Design the driven wheel on a servo's screw. Its drive comes from a 9-tooth pinion: module 0.25, 20° pressure angle, shifted out by 0.4 module, 2.92 mm over the tips, root radius 0.79 mm. The centres are 6.0 mm apart, and may lie from 0.06 mm under to 0.14 mm over.

Take the wheel's inner face as datum, plus outwards. The pinion covers -0.6 to 1.5 mm. The screw offers a knurled seat, 1.2 mm mean and 1.3 mm over the crests, from 0 to 1.8 mm, behind which is a 1.47 mm shoulder. A fixed bush ends at -0.4 mm. The aeroplane's floor is 5.7 mm from the axis.

Worst torque is 2.8 mN·m, top speed 13,850 rpm. The wheel arrives inner face first, sliding into mesh with the pinion already there. Weight counts. 100,000 a year, 0 to 45 °C.

Centres of 6.0 mm at module 0.25 hold 48 teeth, so the wheel has 39 and the ratio is 4.33. Its teeth are shifted in by 0.4 module to match the pinion, and thinned by 0.06 mm for backlash, as the centres may close up.

The tips are at 10.2 mm. That leaves 0.11 mm to the pinion's root and 0.6 mm to the floor.

At 2.8 mN·m the teeth carry 2.8 / 4.875 = 0.57 N, so a face of 1.0 mm is enough. Moulded acetal does this quietly and without oil. A chamfer on the inner ends of the teeth helps them into mesh.

The seat needs more length than the face gives, so a 2.9 mm hub stands 0.8 mm out on the outer side, where there is room. The bore of 1.19 mm lets the knurl bite, and the inner face stops on the shoulder. The tool gates in a ring at the hub's end, so that no weld line crosses the stretched bore.

Three windows save weight and leave a 0.63 mm rim under the teeth.

CAD program (build123d, mm):

```python
"""Gear wheel. Along Z from its inner face, which stops on the journal's shoulder."""

from math import acos, cos, pi, radians, sin, tan
from build123d import *

LEAD_IN = 0.15  # the chamfer at the bore's mouth is half of this
MODULE, PRESSURE_ANGLE, SHIFT = 0.25, 20, 0.4
WHEEL_THINNING = 0.06
FLANK_START = 0.015
PINION_TEETH, WHEEL_TEETH = 9, 39
PINION_D, WHEEL_D = 2.92, 10.2
TIP_CLEARANCE, TOOTH_CHAMFER = 0.11, 0.2
CENTRES = MODULE * (PINION_TEETH + WHEEL_TEETH) / 2
WHEEL_T = 1
HUB_D, HUB_L, HUB_BLEND = 2.9, 0.8, 0.35  # on the outer face
WINDOW_R, WINDOW_CORNER_R, SPOKE_W, WINDOW_TURN = 3.8, 0.2, 3.2, 8
WINDOWS = 3
SEAT_D, SEAT_GRIP = 1.2, 0.01  # the wheel's seat, at the mean of its knurl, whose crests of 1.3 bite into the hub


def polar(r, angle):
    return r * cos(angle), r * sin(angle)


def gear_outline(teeth, shift, thinning, tip_d, mate_d):
    """Involute spur gear with a tooth on its X axis. Under the flanks each gap closes in a round. Only where the root lies
    deeper than a full round does the gap first run on at its width; this wheel's doesn't."""
    alpha, pitch_r, step = radians(PRESSURE_ANGLE), MODULE * teeth / 2, 2 * pi / teeth
    base_r, tip_r, root_r = pitch_r * cos(alpha), tip_d / 2, CENTRES - mate_d / 2 - TIP_CLEARANCE
    thickness = MODULE * (pi / 2 + 2 * shift * tan(alpha)) - thinning

    def half_angle(r):
        roll = acos(base_r / r)
        return thickness / (2 * pitch_r) + tan(alpha) - alpha - tan(roll) + roll

    start_r = base_r + FLANK_START
    flank = [(r, half_angle(r)) for r in (start_r + (tip_r - start_r) * f for f in (0, 0.15, 0.4, 0.7, 1))]
    gap_r, gap_half = polar(start_r, step / 2 - flank[0][1])
    straight = max(gap_r - gap_half - root_r, 0)
    with BuildSketch() as outline:
        with BuildLine():
            for k in range(teeth):
                mid, gap = k * step, (k + 0.5) * step
                for side in (-1, 1):
                    Spline(*[polar(r, mid + side * a) for r, a in flank])
                ThreePointArc(polar(tip_r, mid - flank[-1][1]), polar(tip_r, mid), polar(tip_r, mid + flank[-1][1]))
                feet = [Vector(polar(start_r, a)) for a in (mid + flank[0][1], mid + step - flank[0][1])]
                ends = [foot - Vector(polar(straight, gap)) for foot in feet]
                if straight:
                    for foot, end in zip(feet, ends):
                        Line(foot, end)
                ThreePointArc(ends[0], polar(root_r, gap), ends[1])
        make_face()
    return outline.sketch


def tooth_chamfer(tip_d, z, way):
    """The ring that comes off the teeth at the end z, which faces that way along Z and slides into mesh."""
    r = tip_d / 2
    with BuildPart() as cut:
        with BuildSketch(Plane.XZ):
            Polygon((r - TOOTH_CHAMFER, z), (r + TOOTH_CHAMFER, z), (r + TOOTH_CHAMFER, z - 2 * way * TOOTH_CHAMFER), align=None)
        revolve(axis=Axis.Z)
    return cut.part


blend_r = HUB_D / 2 + HUB_BLEND
with BuildPart() as wheel:
    extrude(gear_outline(WHEEL_TEETH, -SHIFT, WHEEL_THINNING, WHEEL_D, PINION_D), amount=WHEEL_T)
    add(tooth_chamfer(WHEEL_D, 0, -1), mode=Mode.SUBTRACT)
    with BuildSketch() as windows:
        Circle(WINDOW_R)
        with PolarLocations(0, WINDOWS, start_angle=90 + WINDOW_TURN + 180 / WINDOWS):
            Rectangle(WINDOW_R, SPOKE_W, align=(Align.MIN, Align.CENTER), mode=Mode.SUBTRACT)
        fillet(windows.vertices(), WINDOW_CORNER_R)
    extrude(amount=WHEEL_T, mode=Mode.SUBTRACT)
    with BuildSketch(Plane.XZ) as hub:
        Polygon((0, 0), (blend_r, 0), (blend_r, WHEEL_T), (HUB_D / 2, WHEEL_T), (HUB_D / 2, WHEEL_T + HUB_L), (0, WHEEL_T + HUB_L), align=None)
        fillet(hub.vertices().group_by(Axis.Y)[1].sort_by(Axis.X)[0], HUB_BLEND - 0.05)
    revolve(axis=Axis.Z)
    Hole((SEAT_D - SEAT_GRIP) / 2)
    chamfer(wheel.faces().sort_by(Axis.Z)[0].inner_wires().sort_by(SortBy.LENGTH)[0].edges(), LEAD_IN / 2)

result = wheel.part
```
